Water for a robot's mops is held in a small tank that a dock refills. This part is its body; a lid with the hose connections and a vent, which passes air but no water, closes it. Origin on the chassis floor, at the centre of a drain valve; x right, y ahead, z up, in mm.

- Room: x ±43, y -7.5 to 20, z up to 37 with the lid; over the two posts, y to 25.
- Two posts at (±29, 21), ending at z 33.5, have 1.75 holes for 2.2 mm screws.
- The drain valve's rubber flange, 6.6 across, stands 0.4 above the floor and must be held down. The valve opens at 2 kPa.
- At least 45 ml.
- If the dock fills too long, the surplus must leave by the valve and not reach the electronics.
- Clean water with mild detergent. 300,000 a year.

The surplus needs a way out that is shut in normal use. A standpipe moulded into the floor stands over the valve, with its rim 1.2 mm below the tank's top. Water that spills into it is only 34 mm deep, or 0.3 kPa, so the valve stays shut on the move. Only when the dock keeps pumping does the pressure reach 2 kPa and open it.

The body is 84 x 24 mm outside with walls of 1.3 mm. Below the standpipe's rim it holds about 54 ml, after the pipe and a suction tube are taken off. Its underside sits 0.2 mm above the floor and so presses the valve's flange by 0.2 mm. Two ears, 2 mm thick, reach forward onto the posts.

Clear ABS moulds well at this wall and welds to a lid of the same plastic, which seals without a gasket. With half a degree of draft, the body and its pipe draw straight out of the tool.

CAD program (FreeCAD, mm):

```python
"""Tank. Holds 54 ml under the rim of its standpipe, by which more runs off into the dock's tray.

Drawn in the robot's own frame: the brief's origin, on the chassis floor at the valve's centre, lies at (0, -157, 26).
"""

import math

import FreeCAD as App
import Part
from FreeCAD import Vector

SIDES = (1, -1)  # right, left
THICK = 3.5
WALL = 2
SMALL_CLEAR = 2.4
FLOOR = 22.5
FLOOR_TOP = FLOOR + THICK
TANK, TANK_TOP, TANK_EARS = (-42, 42, -164, -140, 6), 61.5, [(s * 29, -136) for s in SIDES]
OVERFLOW = (0, -157)


def oblong(x0, x1, y0, y1, radius, z, grow=0):
    """A rectangle with rounded corners at height z."""
    x0, x1, y0, y1, radius = x0 - grow, x1 + grow, y0 - grow, y1 + grow, radius + grow
    corners = [
        (x1 - radius, y0 + radius, -90),
        (x1 - radius, y1 - radius, 0),
        (x0 + radius, y1 - radius, 90),
        (x0 + radius, y0 + radius, 180),
    ]
    arcs = []
    for x, y, start in corners:
        angles = [math.radians(start + turn) for turn in (0, 45, 90)]
        arcs.append([Vector(x + radius * math.cos(a), y + radius * math.sin(a), z) for a in angles])
    edges = []
    for arc, following in zip(arcs, arcs[1:] + arcs[:1]):
        edges.append(Part.Arc(*arc).toShape())
        edges.append(Part.LineSegment(arc[2], following[0]).toShape())
    return Part.Wire(edges)


def hull(x, y0, r0, y1, r1, z):
    """The outline of a band laid round two circles, the second one behind the first in y."""
    lean = math.asin((r0 - r1) / (y1 - y0))
    c, s = math.cos(lean), math.sin(lean)
    right0, left0 = Vector(x + r0 * c, y0 + r0 * s, z), Vector(x - r0 * c, y0 + r0 * s, z)
    right1, left1 = Vector(x + r1 * c, y1 + r1 * s, z), Vector(x - r1 * c, y1 + r1 * s, z)
    return Part.Wire([
        Part.LineSegment(right0, right1).toShape(),
        Part.Arc(right1, Vector(x, y1 + r1, z), left1).toShape(),
        Part.LineSegment(left1, left0).toShape(),
        Part.Arc(left0, Vector(x, y0 - r0, z), right0).toShape(),
    ])


def rise(z0, z1, draft, grow=0):
    """The tank's outline from z0 to z1; with draft it narrows toward z1."""
    inset = abs(z1 - z0) * math.tan(math.radians(draft))
    return Part.makeLoft([oblong(*TANK, z0, grow), oblong(*TANK, z1, grow - inset)], True, True)


def post(place, d, z0, z1, draft=0.6):
    """A round post from z0, of diameter d at its free end z1."""
    foot = d / 2 + (z1 - z0) * math.tan(math.radians(draft))
    return Part.makeCone(foot, d / 2, z1 - z0, Vector(*place, z0))


tank = rise(TANK_TOP, FLOOR_TOP + 0.2, 0.5)
ears = [
    Part.Face(hull(x, y - 4, 3.4, y, 3, TANK_TOP - WALL)).extrude(Vector(0, 0, WALL))
    for x, y in TANK_EARS
]
tank = tank.multiFuse(ears).removeSplitter()
tank = tank.cut(rise(TANK_TOP, FLOOR_TOP + 1.5, 0.5, grow=-1.3))
tank = tank.fuse(post(OVERFLOW, 6.2, FLOOR_TOP + 1.5, TANK_TOP - 1.2)).removeSplitter()
tank = tank.cut(post(OVERFLOW, 3.6, FLOOR_TOP + 0.2, TANK_TOP - 1.2))
for x, y in TANK_EARS:
    tank = tank.cut(Part.makeCylinder(SMALL_CLEAR / 2, WALL, Vector(x, y, TANK_TOP - WALL)))

result = tank.removeSplitter()
Part.show(result)
```
